Under the top hatch of an uncrewed aircraft, a deck must tie the fore body together and still let hands reach the equipment below. We need 24 a year.

Datum: x from the centre line, y aft from the nose tip, z from the ground, in mm.

1. Frames stand at y 720 and 1,246. Each has two slots, 40.35 wide and 6.35 high, at x ±100, centred at z 761.
2. Two beams, 9 thick, run below at x ±164.5 with their tops at z 758. The deck is bonded to them.
3. The body's skin is bonded to its long edges, about 230 from the centre at z 764.
4. Hatch screws M5 come down at x ±150, y 770, into pronged nuts, 17 across with a 6.5 barrel, pressed in from below.
5. Foam seals 6 wide lie on top at x ±212.
6. The way through must be at least 270 x 380.
7. A hard landing on the nose leg pulls the front frame against the deck with about 1 kN, fore and aft, at the centre line.

This is a frame round a hole, loaded in its own plane. Birch plywood 6 mm thick fits the slots, glues to beams, frames and skin, and takes the nuts' prongs. It is laser-cut, holes and all.

The opening is 300 x 420, between y 800 and 1,220, with 40 mm corners so that no crack starts there. About 80 mm is left on each side. Two strips of 80 x 6 carry the 1 kN at about 1 MPa, so access sets the width, not strength. The side strips also reach over the beams and out to the skin, and give the seals a flat seat. The skin slopes at about 31° there, so the deck's square edge meets it only along the top corner, and stands 9 mm off at the underside. A thin glue line won't hold that, so a bead of thickened epoxy fills the wedge, 6 high and 9 wide, along both edges. It is mixed stiff enough not to sag, and laid on each edge just before the skin is pressed on; the wedge takes about 14 ml a side. So the edges stay square, as the laser cuts them.

In front, 80 mm of wood holds the two 6.5 mm nut holes. A nut flange of 17 mm clears the beam by 1.5 mm there. This strip also bends, as the 1 kN comes in at its middle: over the 380 mm between the side strips' centres that makes 95 N m, or about 15 MPa in 80 x 6. Birch plywood bears over 20 MPa. Tabs 40 wide and 4 deep set the deck's height in both frames during bonding.

CAD program (OpenSCAD, mm):

```openscad
// Front hatch deck. x and y are the aircraft's; the underside is drawn on z = 0, and lies 758 above the ground.

$fn = 96;

PLY = 6;
FRAME = 9;
TAB_DEPTH = 4;
TAB_WIDTH = 40;
BODY_FRONT = 711;
BAY_FRONT = 1790;
HATCH_SCREW = [150, 770];
MID_FRAME = (BODY_FRONT + BAY_FRONT - FRAME) / 2;  // front face
FORE_BAY = [BODY_FRONT + FRAME, MID_FRAME];
HATCH_DECK_OPEN = 150;
HATCH_DECK_TAB = 100;

opening = [800, 1220];
half = 230.304;  // the top corner meets the skin; a bead of thickened epoxy fills the wedge below it

module window(x0, x1, y0, y1, radius = 0) {
    translate([x0 + radius, y0 + radius])
        offset(r = radius)
            square([x1 - x0 - 2 * radius, y1 - y0 - 2 * radius]);
}

module tabbed(half, front, rear, tab) {
    window(-half, half, front, rear);
    for (x = [-tab, tab])
        window(x - TAB_WIDTH / 2, x + TAB_WIDTH / 2, front - TAB_DEPTH, rear + TAB_DEPTH);
}

linear_extrude(PLY)
    difference() {
        tabbed(half, FORE_BAY[0], FORE_BAY[1], HATCH_DECK_TAB);
        window(-HATCH_DECK_OPEN, HATCH_DECK_OPEN, opening[0], opening[1], 40);
        for (way = [-1, 1])
            translate([way * HATCH_SCREW[0], HATCH_SCREW[1]])
                circle(d = 6.5);
    }
```
